At each end of a robot's horizontal beam, a shock absorber must catch the sliding saddle if the controls fail. This part holds the absorber.

Datum: the middle of the beam's end edge, on the face that carries the rails.

- Beam: M8 threads 40 mm to either side of the middle and 25 mm in from the end, in a 16 mm aluminium wall.
- Absorber: threaded M25 x 1.5 over its 110 mm length, head 22 mm across, lock nut 30 mm across flats. It points inward along the beam.
- What strikes it: a flat face under the saddle, 30 mm wide about the middle, from 8 to 43 mm above the beam.
- The rails begin 56 mm to either side; the saddle's underside passes 43 mm above the beam.
- The saddle's guide blocks are wider than the rails: their ends reach in to 41 mm from the middle, from 4 to 41 mm above the beam. With the absorber's rear end level with the beam's end and its rod pressed home, the saddle stops 40 mm from the beam's end and the guide blocks 41 mm from it.
- Force: up to 5.5 kN along the beam, towards its end.
- The absorber must be adjustable and replaceable.
- Quantity: 80 a year.

A solid block is the simplest thing that holds a thread against 5.5 kN. I saw it from 6061-T6 flat bar, 100 x 40 x 35 mm, then drill and tap it, with no milling.

The absorber's axis sits 21 mm above the beam. There the corners of its nut clear the beam by nearly 4 mm and the saddle by nearly 5, and the whole head meets the striking face. The M25 x 1.5 thread runs through all 35 mm, so the absorber can be screwed in or out and locked. Its rear end belongs flush with the block's outer face and may stand out by 3 mm at most: at nearly 6 mm the guide blocks would hit the block before the absorber is pressed home.

The blow tries to tip the block over its outer edge with 5.5 x 21 = 116 N m. The M8 screws stand 25 mm from that edge, so they see 4.6 kN together, 2.3 kN each. If the block slips, shear in them is 75 MPa. At 100 mm wide it leaves 6 mm to each rail. The guide blocks overlap it by 9 mm on each side, but at 35 mm deep it ends nearly 6 mm short of them. The screw heads stand 5 mm higher than the saddle's underside, which stops 8 mm before it reaches them.

CAD program (CadQuery, mm):

```python
"""Travel stop. The origin is the brief's datum; y points away from the beam's face, z (UP) inward along the beam."""

import cadquery as cq

CLEAR = {4: 4.5, 5: 5.5, 6: 6.6, 8: 9, 10: 11, 12: 13.5, 16: 17.5}
SIDES = (-1, 1)

w, t, out = 100, 35, 40
reach, heel = 21, 25
screw, screws_apart = 8, 80
thread = 25

fixing = [(s * screws_apart / 2, heel) for s in SIDES]

result = (
    cq.Workplane("XY")
    .box(w, out, t, centered=(True, False, False))
    .copyWorkplane(cq.Workplane("XZ"))
    .pushPoints(fixing)
    .hole(CLEAR[screw])
    .copyWorkplane(cq.Workplane("XY", origin=(0, 0, t)))
    .pushPoints([(0, reach)])
    .hole(thread)
)
```
